A portable instrument, 136 mm wide, needs the front of its case closed and its tilting screen carried there; 3,000 are wanted a year. Measured from the centre of the front face and from the floor, the panel overlaps a base whose rim is 36 mm up. It ends under a deck whose underside is 107.7 mm up at the front and climbs at 25 degrees towards the rear. It returns along both sides to meet the rear panel 17.5 mm back. M3 screws enter the base and the deck through each side, 11 mm back, at heights of 43 and 108 mm. The screen's bracket needs two M3 threads at 45.5 mm each side of centre, 102 mm up, and its hinge friction puts 0.4 N·m on them. The screen's cable crosses at 28.1 mm right, 103 mm up, in a grommet for a 6 mm hole, and its plug is already fitted.

The panel has to close three sides and take the screen's moment in thin material. I use 1.52 mm aluminium 5052-H32, which bends without cracking at the 5 mm inside radius. It is a laser-cut blank with two bends, so it needs no mould, and it is powder coated.

At worst the bracket levers on the panel's top edge, 5.7 mm above its screws. Then 400 N·mm / 5.7 mm = 70 N, or 35 N for each thread. The sheet is too thin for a useful M3 thread, so two 4.2 mm holes take clinch nuts.

The cable's plug would not pass a 6 mm hole. The hole is therefore a slot, open at the top edge, and the grommet slides in with the cable.

The top edge follows the deck round the corners. The side holes lie close to the bends, so they are drilled after bending, as are those for the clinch nuts. The lower edge at 32 mm overlaps the base by 4 mm. The sides stop 0.1 mm short of the seam.

The part in CadQuery (millimetres):

```python
"""Front panel."""

from math import cos, radians, sin, tan
import cadquery as cq

SIDES = (1, -1)
SHEET = 1.52
WIDTH, PANEL_BEND = 136, 5
SIDE, CORNER = WIDTH / 2, PANEL_BEND + SHEET
PANEL_Z = 32
SEAM_Y = 17.5
DECK_Z, DECK_T, CREASE_Y, SLOPE = 121, 3, 22, 25
DECK_SCREW = (11, 108)  # y, z
BUMPER_SCREW = (11, 43)
SCREEN_AXIS = (-13, 103)
INNER_KNUCKLE = (21.5, 34.7)
BRACKET_SCREW_X = 45.5
BRACKET_SCREW_Z = 102
SCREEN_LEAD = (sum(INNER_KNUCKLE) / 2, SCREEN_AXIS[1])
LEAD_HOLE = 6  # for the grommet of the screen's cable


def deck_z(y):
    return DECK_Z - max(CREASE_Y - y, 0) * tan(radians(SLOPE))


PANEL_FRONT_Z = deck_z(0) - DECK_T
PANEL_CORNER = [(a, deck_z(CORNER * (1 - cos(radians(a)))) - DECK_T - (0.15 if a else 0)) for a in (0, 30, 60, 90)]  # degrees round the bend, height
PANEL_BACK = SEAM_Y - 0.1


def corner_cut(s):
    """The space above the panel's edge at one front corner."""
    sections = []
    for a, z in PANEL_CORNER:
        c, n = cos(radians(a)), sin(radians(a))
        post = cq.Plane(origin=(s * (SIDE - CORNER), CORNER, z + 5), xDir=(s * n, -c, 0), normal=(c, s * n, 0))
        sections.append(cq.Workplane(post).center(CORNER - 1, 0).rect(4, 10).val())
    return cq.Workplane(obj=cq.Solid.makeLoft(sections, True))


# the bent sheet, following the deck's underside
panel = (
    cq.Workplane("YZ")
    .polyline([(0, PANEL_Z), (0, PANEL_FRONT_Z), (PANEL_BACK, deck_z(PANEL_BACK) - DECK_T), (PANEL_BACK, PANEL_Z)])
    .close()
    .extrude(SIDE, both=True)
    .edges("|Z and <Y")
    .fillet(CORNER)
)
inside = (
    cq.Workplane("XY", origin=(0, SHEET, PANEL_Z - 1))
    .box(WIDTH - 2 * SHEET, SEAM_Y, DECK_Z - PANEL_Z + 2, centered=(True, False, False))
    .edges("|Z and <Y")
    .fillet(PANEL_BEND)
)
panel = panel.cut(inside)

panel = panel.cut(
    cq.Workplane("XY", origin=(0, -1, PANEL_FRONT_Z))
    .box(WIDTH - 2 * CORNER, CORNER + 1, DECK_Z - PANEL_FRONT_Z, centered=(True, False, False))
)
for s in SIDES:  # the edge climbs round the front corners, square to the sheet
    panel = panel.cut(corner_cut(s))

panel = panel.cut(
    cq.Workplane("YZ").pushPoints([DECK_SCREW, BUMPER_SCREW]).circle(3.4 / 2).extrude(SIDE, both=True)
)

# for clinch nuts M3
panel = panel.cut(
    cq.Workplane("XZ")
    .pushPoints([(s * BRACKET_SCREW_X, BRACKET_SCREW_Z) for s in SIDES])
    .circle(4.2 / 2)
    .extrude(-SHEET)
)

# the lead's grommet slides in from above
panel = panel.cut(cq.Workplane("XZ").center(*SCREEN_LEAD).circle(LEAD_HOLE / 2).extrude(-SHEET))
panel = panel.cut(
    cq.Workplane("XY", origin=(SCREEN_LEAD[0], 0, SCREEN_LEAD[1]))
    .box(LEAD_HOLE, SHEET, DECK_Z - SCREEN_LEAD[1], centered=(True, False, False))
)

result = panel
```
